The rear half of a two-part piston holds a ring magnet and a guide band against the front half, in a 50 mm air cylinder. Measured from its rear face, the front half begins at 5.7 mm and has a 36 mm recess whose floor is at 7.7 mm. The magnet is 47 x 36 x 3 and brittle, so the clamp force must bypass it. The split band is 50 x 47 x 5, lies over the magnet and reaches to a step at 6.7 mm on the front half.

One M10 screw, head 16 x 6 mm, clamps the pair with about 10 kN; its head may stand 3 mm out of the rear face. That face lands on a rubber ring, 45 mm outside and 32 mm inside, with a peak of about 7 kN. External switches must sense the magnet. Quantity: 1,500 a year.

Aluminium leaves the magnet's field alone, where steel would short it. The part is turned from 6061-T6 bar, with spigot, band seat and rim in one chucking.

The 35.94 mm spigot centres both the magnet and the front half. It ends at 7.7 mm and bottoms in the recess, so the screw's force runs through the spigot. The magnet gets a 3.2 mm gap and keeps 0.2 mm of freedom.

Behind it stands a flange 2.5 mm thick. Its 49.5 mm rim is 1.5 mm thick and holds the band from the rear, leaving 5.2 mm for a 5 mm band. When the piston lands, about 5 kN presses on the flange outside the spigot and bends it at roughly 100 MPa, which 6061-T6 carries. The screw head sits in a recess 18 mm wide and 3 mm deep, so it stands out by the 3 mm allowed.

The part in build123d (millimetres):

```python
"""Magnet carrier."""

from build123d import *

EDGE = 0.5  # broken edges of rim and spigot
M10_CLEAR = 11
HEAD_BORE_D = 18
PISTON_D = 49.5
BAND_SEAT_D = 47
BAND_GROOVE_Z = (1.5, 6.7)
MAGNET_GROOVE_Z = (2.5, 5.7)  # between carrier and piston
SPIGOT_SEAT_D = 36
SPIGOT_D = SPIGOT_SEAT_D - 0.06  # also centres the magnet
SPIGOT_END = 7.7
CARRIER_HEAD_DEPTH = 3
BASE = (Align.CENTER, Align.CENTER, Align.MIN)


def rim(builder, d, z):
    """The circular edge of diameter d at height z."""
    circles = builder.edges().filter_by(GeomType.CIRCLE)
    return circles.filter_by(lambda e: abs(2 * e.radius - d) < 1e-3 and abs(e.arc_center.Z - z) < 1e-3)


def half_section(*points):
    """A sketch through (diameter, height) points, to revolve about Z."""
    with BuildSketch(Plane.XZ) as section:
        with BuildLine():
            Polyline([(d / 2, z) for d, z in points], close=True)
        make_face()
    return section.sketch


land, step = BAND_GROOVE_Z[0], MAGNET_GROOVE_Z[0]
with BuildPart() as carrier:
    revolve(half_section((M10_CLEAR, 0), (PISTON_D, 0), (PISTON_D, land), (BAND_SEAT_D, land), (BAND_SEAT_D, step),
                         (SPIGOT_D, step), (SPIGOT_D, SPIGOT_END), (M10_CLEAR, SPIGOT_END)), Axis.Z)
    chamfer(rim(carrier, PISTON_D, 0) + rim(carrier, SPIGOT_D, SPIGOT_END), EDGE)
    Cylinder(HEAD_BORE_D / 2, CARRIER_HEAD_DEPTH, align=BASE, mode=Mode.SUBTRACT)

result = carrier.part
```
